Design the piece by which a 9 kg servo motor bolts to a machine and in which its front bearing runs. All depths count rearward from the mounting face.

- Machine: 130 square face, pilot 110 h7 and 6 high, four M8 screws on a 145 circle. The motor must be removable from a tight pilot hole.
- Bearing 62 × 16, front face at depth 3.7. It must slide, pushed by a wave washer 61 across and 2.2 high, and must not creep round. Radial load 930 N.
- Shaft 28 across; keep a 45 bore round it for a later seal.
- Frame: joint at depth 18, bore 119 and 5.5 deep, four M6 threads at radius 66.5, 60° from the top, counterclockwise seen from the front, and every 90°. These screws go in from the front and must stay below the mounting face. A 3 mm dowel stands 2.1 out of the frame's joint face, 55.5 below the axis and 35 to the right, seen from the front.
- Winding end: a ring from 84 to 112 across, up to depth 10.5.
- IP67 at the frame joint. Yearly need: 12,000.

The M8 screws clamp solid corners 12 mm thick. Pressure die casting tends to trap gas in such sections, and turning would open it at the sealing faces, so this is a gravity die casting in A356, turned and drilled.

The bearing's seat is 62.02, a sliding fit. A groove in it takes an O-ring that keeps the outer ring from creeping. The hub round the seat is 71 across, so it passes inside the winding.

Pockets in front and the winding's room behind leave a 4 mm wall. Four webs, 7 wide, tie the central boss to the pilot.

The frame screws stand in notches 9 deep: a 1.6 washer and a 6 mm head end 1.4 below the face. Four jacking holes lie beside the mounting holes to push the motor off its pilot. The rear spigot has a 1.2 deep groove for 1.5 cord.

The model, in CadQuery:

```python
"""Front flange.

The origin lies on the axis, in the mounting face. z points forward, so depths behind the face are negative.
x points up; angles count from it, counterclockwise seen from the front.
"""

import math
import cadquery as cq

DRAFT = 1.5
SPIGOT_PLAY = 0.07
LEAD_IN = 0.5
CLEAR = {2: 2.4, 2.5: 2.9, 3: 3.4, 4: 4.5, 6: 6.6}  # clearance holes
SQUARE, CORNER_R, FLANGE_T, COLLAR_L = 130, 22, 12, 6
PILOT_D, PILOT_H = 110, 6
MOUNT_R, MOUNT_D, MOUNT_ANGLE = 72.5, 9, 45
JACK_D, JACK_ANGLE = 4, 37
RECESS_D, RECESS_Z, BOSS_D, BOSS_Z = 100, -1, 66, 5
WEB_W, WEB_ANGLE, WEB_BLEND, RECESS_BLEND = 7, 55, 3, 1.5
SEAL_D, SHAFT_GAP_D, SEAL_WALL = 45, 29, 1.5  # seat of the optional 28 x 45 oil seal
NOTCH_W, NOTCH_DEPTH, NOTCH_DRAFT = 11.5, 9, 3
EDGE_BREAK = 0.3  # round the mounting face and at both mouths of its holes
FLANGE_ROOM_D, FLANGE_ROOM_Z, FRONT_HUB_D = 113.5, -5, 71
FRAME_D = 126
FRAME_Z = -FLANGE_T - COLLAR_L
RIB_AT, RIB_W, RIB_ROOT = 32.5, 13, 48
TIE_R = 66.5
TIE_ANGLE = 60
DOWEL_AT = (-55.5, -35)
DOWEL_HOLE, DOWEL_SINK = (3.2, 2.3), 3.8
FRONT_MOUTH = 119
SPIGOT_L = 5.2
GLAND_AT = 0.5
GLAND_W = 2
GLAND_DEPTH = 1.2
FRONT_BEARING = (30, 62, 16)
SLIDING = 0.02
CREEP_RING_Z, CREEP_RING_DEPTH = -11.5, 1.25  # an O-ring in the front seat keeps the floating ring from creeping
QUARTERS = (0, 90, 180, 270)


def polar(radius, angle):
    return radius * math.cos(math.radians(angle)), radius * math.sin(math.radians(angle))


def lean(length, angle=DRAFT):
    """How far a drafted wall moves in over that length."""
    return length * math.tan(math.radians(angle))


def level(z):
    return cq.Workplane("XY", origin=(0, 0, z))


def revolved(points):
    """The solid of revolution about z, through corners (r, z)."""
    return cq.Workplane("XZ").polyline(points).close().revolve(360, (0, 0, 0), (0, 1, 0))


def spigot(bore, z, way, length=SPIGOT_L):
    """The outside of a spigot for that bore with its O-ring groove, from the face at z to its end."""
    r, root = (bore - SPIGOT_PLAY) / 2, bore / 2 - GLAND_DEPTH
    steps = [(r, 0), (r, GLAND_AT), (root, GLAND_AT), (root, GLAND_AT + GLAND_W), (r, GLAND_AT + GLAND_W), (r, length - 0.3), (r - 0.3, length)]
    return [(radius, z + way * along) for radius, along in steps]


def dowel_hole():
    """A blind, countersunk hole for a dowel's free end, from z = 0 up."""
    (d, depth), mouth = DOWEL_HOLE, DOWEL_SINK / 2
    return revolved([(0, 0), (mouth, 0), (d / 2, mouth - d / 2), (d / 2, depth), (0, depth)])


def flange_skin():
    """The flange as the die forms it outside; the parting is the plate's back."""
    plate = (
        level(-FLANGE_T)
        .placeSketch(cq.Sketch().rect(SQUARE, SQUARE).vertices().fillet(CORNER_R))
        .extrude(FLANGE_T, taper=DRAFT)
    )
    rib_l, rib_mid = SQUARE / 2 - RIB_ROOT, (RIB_ROOT + SQUARE / 2) / 2
    ribs = (
        level(-FLANGE_T)
        .rarray(2 * rib_mid, 2 * RIB_AT, 2, 2)
        .rect(rib_l, RIB_W)
        .rarray(2 * RIB_AT, 2 * rib_mid, 2, 2)
        .rect(RIB_W, rib_l)
        .extrude(-COLLAR_L, taper=DRAFT)
    )
    collar = revolved([(0, FRAME_Z), (FRAME_D / 2, FRAME_Z), (FRAME_D / 2 + lean(COLLAR_L), -FLANGE_T), (0, -FLANGE_T)])
    return plate.union(ribs).union(collar)


def screw_notch(above=1):
    """Sink for a front screw, open to its side."""
    x, y = polar(TIE_R, TIE_ANGLE)
    return (
        level(-NOTCH_DEPTH)
        .center(x, y + NOTCH_W / 2)
        .slot2D(2 * NOTCH_W, NOTCH_W, 90)
        .extrude(NOTCH_DEPTH + above, taper=-NOTCH_DRAFT)
    )


def recess_pockets():
    """The four blended pockets inside the pilot."""
    plan = (
        cq.Sketch()
        .circle(RECESS_D / 2 - 0.3)
        .circle(BOSS_D / 2, mode="s")
        .rect(RECESS_D, WEB_W, mode="s")
        .rect(WEB_W, RECESS_D, mode="s")
        .vertices()
        .fillet(WEB_BLEND)
    )
    return (
        level(BOSS_Z)
        .placeSketch(plan)
        .extrude(RECESS_Z - BOSS_Z, taper=5)
        .faces("<Z")
        .edges()
        .fillet(RECESS_BLEND)
        .rotate((0, 0, 0), (0, 0, 1), WEB_ANGLE)
    )


def recess_room(above=1):
    """The room over boss and webs."""
    rim, top = RECESS_D / 2, PILOT_H + above
    return revolved([(0, BOSS_Z), (rim - 0.1, BOSS_Z), (rim + lean(above, 5), top), (0, top)])


def flange_room():
    """The ring-shaped room for the winding's front end, from the spigot's bore to the bearing hub."""
    end = FRAME_Z - SPIGOT_L
    room = revolved([
        (0, end),
        (FLANGE_ROOM_D / 2, end),
        (FLANGE_ROOM_D / 2 - lean(FLANGE_ROOM_Z - end, 2.5), FLANGE_ROOM_Z),
        (FRONT_HUB_D / 2 + lean(FLANGE_ROOM_Z - FRAME_Z, 2.5), FLANGE_ROOM_Z),
        (FRONT_HUB_D / 2, FRAME_Z),
        (0, FRAME_Z),
    ])
    return room.faces(">Z").edges().fillet(2)


seat = (FRONT_BEARING[1] + SLIDING) / 2
pilot = (PILOT_D - SLIDING) / 2
end = FRAME_Z - SPIGOT_L

flange = (
    flange_skin()
    .union(revolved([(0, 0), (pilot, 0), (pilot, PILOT_H - LEAD_IN), (pilot - LEAD_IN, PILOT_H), (0, PILOT_H)]))
    .union(revolved([(0, FRAME_Z), *spigot(FRONT_MOUTH, FRAME_Z, -1), (0, end)]))
    .cut(recess_pockets())
    .cut(recess_room())
)
for q in QUARTERS:
    flange = flange.cut(screw_notch().rotate((0, 0, 0), (0, 0, 1), q))

# winding room, bearing seat, shaft gap and oil seal seat
flange = flange.cut(flange_room()).cut(revolved([
    (0, FRAME_Z), (seat + LEAD_IN, FRAME_Z), (seat, FRAME_Z + LEAD_IN), (seat, -SEAL_WALL),
    (SHAFT_GAP_D / 2, -SEAL_WALL), (SHAFT_GAP_D / 2, 0), (SEAL_D / 2, 0), (SEAL_D / 2, BOSS_Z - LEAD_IN),
    (SEAL_D / 2 + LEAD_IN, BOSS_Z), (0, BOSS_Z),
]))
flange = flange.cut(level(CREEP_RING_Z - GLAND_W / 2).circle(FRONT_BEARING[1] / 2 + CREEP_RING_DEPTH).extrude(GLAND_W))
for radius, angle, d in ((MOUNT_R, MOUNT_ANGLE, MOUNT_D), (MOUNT_R, JACK_ANGLE, JACK_D), (TIE_R, TIE_ANGLE, CLEAR[6])):
    flange = flange.cut(level(end).polarArray(radius, angle, 360, 4).circle(d / 2).extrude(PILOT_H - end))

# edge breaks: the mounting face's rim with its notches, and the holes through the plate
mounting_face = max(
    (f for f in flange.faces("|Z").vals() if abs(f.Center().z) < 0.01),
    key=lambda f: f.Area(),
)
mouths = [
    e for e in flange.edges("%CIRCLE").vals()
    if e.IsClosed() and abs(math.hypot(e.Center().x, e.Center().y) - MOUNT_R) < 0.01
]
flange = flange.newObject([*mounting_face.outerWire().Edges(), *mouths]).chamfer(EDGE_BREAK)
flange = flange.cut(dowel_hole().translate((*DOWEL_AT, FRAME_Z)))

result = flange
```
